A landing pad hangs between ball screws, and this part joins one side of it to two of them. Datum: the pad's side face, x outward, y from its middle, z from the part's foot.

- Pad: aluminium tube, face at x 0, z 357 to 397, y ±276.
- Ball nuts at x 54, y ±450: 36 mm body upward, flange below z 0, four 6.6 mm holes for M6 on a 47 mm circle at 45°. Their positions vary by 0.5 mm.
- Guide bracket, aluminium, on the outer face: y ±40, z 20 to 180. Its screws (y ±16, z 41 to 159) are turned from inside.
- Guide rail: face at x 85, 20 mm wide. Its carriages, 44 mm wide from x 73, are already on it when the pad is lowered in. Posts at x 109.
- Sensors, on one side of the dock: on the post at y 450, faces at x 97, range 8 mm. They find the foot's edge at both ends of the lift's travel.
- A gearbox sticks out through x 0 at y ±135, z 283 to 353.
- Sliding legs, 4 mm thick, pass at y ±63 above z 373.
- Each nut: 250 N, 750 N at the stops.

120 a year.

The pad is up at z 357 and the nuts are down at z 0, so an L of 4 mm sheet joins them: an upright 387 mm high that laps 30 mm over the pad's tube, and a foot 93 mm deep for the nuts, which ends 4 mm short of the sensors. 5052 folds at this thickness and welds to the aluminium pad.

The sensors' 8 mm holds for a plate 24 mm square. The foot shows them an edge only 4 mm thick, which shortens the range, so one sensor must be tried on this edge at 4 mm. If it misses, 2 mm of packing behind the sensors, with screws 2 mm longer, halves the gap.

The foot is the weak place. A nut pulls 45 mm from where the fold begins. Over a strip 90 mm wide, 250 N gives 47 MPa and 750 N gives 140 MPa, still below the alloy's 160 MPa yield. In 3 mm it would yield.

Nut openings of 37.5 mm, with 6.6 mm slots for the bolts, let each nut find its screw before it is tightened.

The upright tapers from 980 mm at the nuts to 512 mm at the pad. Windows pass the gearbox and the screwdriver, and two more save weight. A notch in the foot, 52 mm wide, clears the rail and passes its carriages, and two 10 mm notches at the top clear the legs. The laser cuts all of this in the flat.

The model, in build123d:

```python
"""Lift cheek. Origin at the foot of the face that is welded to the pad."""

from build123d import *

TUBE = 40
SEAT_T = 6
FRAME_X = 675
INNER_X = FRAME_X - TUBE / 2
SEAT_X = INNER_X - SEAT_T
SHIM_T = 2  # shims are picked from sheet of 0.5 to 4 to suit the weldments
GUIDE_20 = (20, 17.5, 30, 44, 78, 36, 32, 5, 5, 60)
SCREW_X, SCREW_Y = 600, 450
BALL_NUT = (36, 51, 58, 10, 44, 47)  # body, length, flange, its thickness, flats, bolt circle
CHEEK_LOW, CHEEK_T, CHEEK_FLANGE_X, CHEEK_Y = 230, 4, 639, 490
GUIDE_BRACKET_X = SEAT_X - GUIDE_20[2] - SHIM_T
DECK_Z, DECK_T = 630, 3
PAD_X = 546
PAD_Y = 596
PAD_CLIP = 320
PAD_LOW = DECK_Z - DECK_T - TUBE
CARRIER_T = 4
CARRIER_HALF = 65
LEG_Y = CARRIER_HALF - CARRIER_T / 2
LEG_BAND = (4, 27)
LEG_NOTCH = 10
NOTCH_LOW = DECK_Z - LEG_BAND[1] - 2
Z = Vector(0, 0, 1)
BOTH = (1, -1)
CLEAR = {3: 3.4, 4: 4.5, 5: 5.5, 6: 6.6, 8: 9}  # ISO 273 clearance holes


def block(xs, ys, zs, mode=Mode.ADD):
    """A box between two x, two y and two z."""
    with Locations((sum(xs) / 2, sum(ys) / 2, sum(zs) / 2)):
        Box(abs(xs[1] - xs[0]), abs(ys[1] - ys[0]), abs(zs[1] - zs[0]), mode=mode)


def bend_radius(t):
    return t if t < 3 else t + 1


def folded(points, t):
    """Section of a folded sheet: the points are the corners of one face, and the metal lies to their left."""
    face = [Vector(p) for p in points]
    left = [Z.cross(b - a).normalized() for a, b in zip(face, face[1:])]
    back = [p + (m + n) * (t / (1 + m.dot(n))) for p, m, n in zip(face, left[:1] + left, left + left[-1:])]
    with BuildSketch() as section:
        Polygon(*[(p.X, p.Y) for p in face + back[::-1]], align=None)
        for k in range(1, len(face) - 1):
            outer, inner = (face[k], back[k]) if left[k - 1].cross(left[k]).Z > 0 else (back[k], face[k])
            fillet(section.vertices().sort_by_distance(inner)[0], bend_radius(t))
            fillet(section.vertices().sort_by_distance(outer)[0], bend_radius(t) + t)
    return section.sketch


high, top_y, nut_x = PAD_LOW + 30 - CHEEK_LOW, PAD_Y - PAD_CLIP - 20, SCREW_X - PAD_X
with BuildPart() as cheek:
    extrude(Plane.XZ * folded([(0, high), (0, 0), (CHEEK_FLANGE_X - PAD_X, 0)], CHEEK_T), amount=CHEEK_Y, both=True)
    with BuildSketch(Plane.YZ):
        for s in BOTH:
            Polygon((s * CHEEK_Y, 60), (s * CHEEK_Y, high), (s * top_y, high), align=None)
        with Locations((0, 290)):  # passes the centring gearbox
            RectangleRounded(340, 130, 15)
        with Locations((0, 100)):  # passes the driver to the carriages' screws
            RectangleRounded(52, 140, 10)
        with GridLocations(440, 1, 2, 1):
            with Locations((0, 110)):
                RectangleRounded(260, 110, 25)
    extrude(amount=CHEEK_T, mode=Mode.SUBTRACT)
    block((GUIDE_BRACKET_X - 3 - PAD_X, CHEEK_FLANGE_X - PAD_X), (-26, 26), (0, CHEEK_T), Mode.SUBTRACT)  # passes the carriages
    for s in BOTH:  # and the legs of the bar's carrier
        block((0, CHEEK_T), (s * (LEG_Y - LEG_NOTCH / 2), s * (LEG_Y + LEG_NOTCH / 2)), (NOTCH_LOW - CHEEK_LOW, high), Mode.SUBTRACT)
    with BuildSketch():  # the ball nuts float in these openings until their bolts are tight
        with Locations(*[(nut_x, s * SCREW_Y) for s in BOTH]):
            Circle(BALL_NUT[0] / 2 + 0.75)
            for turn in (45, -45):
                SlotCenterToCenter(BALL_NUT[5], CLEAR[6], rotation=turn)
    extrude(amount=CHEEK_T, mode=Mode.SUBTRACT)

result = cheek.part
```
